Two brake levers sit behind a trolley's rear panel. Staff must reach them with a finger, but a passing shoe must not lift them. Design what surrounds them.

Datum: the levers' common pivot axis, 75 mm above the floor, and the centre plane. The levers stand at ±27.4. Each has a ring of 26 mm radius and an arm 3 wide and 8 high, ending 56 behind the axis in a knob 9 wide, 10 high and 10 long. It rests level and lifts 30 degrees.

The panel's inner face is 60 behind the axis. It has openings of 28 × 74, centred 14 above the axis, and holes for 3.5 mm tapping screws on the centre plane, 10 below and 38 above. Motors of 30 mm radius begin 41 mm out from the centre. Rain and dirt get in. Quantity: 20 a year.

A finger needs room under the knob at rest and over it once lifted, so each lever gets a well as large as the panel's opening, 28 × 74 mm. That leaves about 18 mm below the resting knob and as much above the lifted one. The knob's end stays behind the panel's face, out of a shoe's way.

Each well is 26 mm deep with 2 mm walls; its back clears the motors by 2 mm. A slot of 11 × 36 mm in the back lets the 9 mm knob through when the guard is pushed on, and gives the arm its full 30 degrees.

A 2.5 mm web joins the wells, and two bosses 13 mm long take the tapping screws. Two deep pockets, a web and bosses in one piece would need a mould; at 20 a year, sintered PA12 is the sensible way. It is painted.

CAD program (CadQuery, mm):

```python
"""Lever guard. Two wells behind the rear panel, with a finger's room over and under each brake lever.

Drawn in the trolley's axes: x = 0 is the centre plane, y runs to the rear and z up from the floor.
The levers' pivot axis lies at y = 690, z = 75.
"""

import cadquery as cq

SIDES = (-1, 1)  # left and right, seen from the front
PANEL_T = 3
PRINT_WALL = 2.5
PILOT = {2.9: 2.3, 3.5: 2.7}  # holes for tapping screws in printed bosses
TAIL_Y = 753
WELL, WELL_Z, WELL_R, WELL_BACK_Y, WELL_WALL = (28, 74), 89, 6, 724, 2  # each brake lever lies in a well that takes a finger but no shoe
LEVER_SLOT, LEVER_SLOT_Z, GUARD_SCREW_STEP = (11, 36), 85, 48
DRIVE_X = 203
STEEL_T = 3.04
LANTERN_L = 38
INNER_BRACKET = -STEEL_T - LANTERN_L
GEAR_FACE = INNER_BRACKET - STEEL_T
GEAR_L = 46
MOTOR_L = 72
LEVER_AT = 13.5


def rounded_rects(points, width, height, radius):
    """A sketch with a rounded rectangle at each point."""
    return cq.Sketch().push(points).rect(width, height).reset().vertices().fillet(radius)


GUARD_SEATS = [(0, WELL_Z + way * GUARD_SCREW_STEP / 2) for way in SIDES]
LEVER_X = DRIVE_X + GEAR_FACE - GEAR_L - MOTOR_L - LEVER_AT

face = cq.Workplane("XZ", origin=(0, TAIL_Y - PANEL_T, 0))
wells = [(side * LEVER_X, WELL_Z) for side in SIDES]
slots = [(side * LEVER_X, LEVER_SLOT_Z) for side in SIDES]
deep = TAIL_Y - PANEL_T - WELL_BACK_Y

outside = rounded_rects(wells, WELL[0] + 2 * WELL_WALL, WELL[1] + 2 * WELL_WALL, WELL_R + WELL_WALL)
web = face.center(0, WELL_Z).rect(2 * LEVER_X, WELL[1] - 2 * WELL_R).extrude(PRINT_WALL)
bosses = face.pushPoints(GUARD_SEATS).circle(4.5).extrude(13)
pilots = face.pushPoints(GUARD_SEATS).circle(PILOT[3.5] / 2).extrude(13)

guard = (
    face.placeSketch(outside).extrude(deep + WELL_WALL)
    .union(web)
    .union(bosses)
    .cut(pilots)
    .cut(face.placeSketch(rounded_rects(wells, *WELL, WELL_R)).extrude(deep))
    .cut(face.placeSketch(rounded_rects(slots, *LEVER_SLOT, 1)).extrude(deep + WELL_WALL))
)

result = guard
```
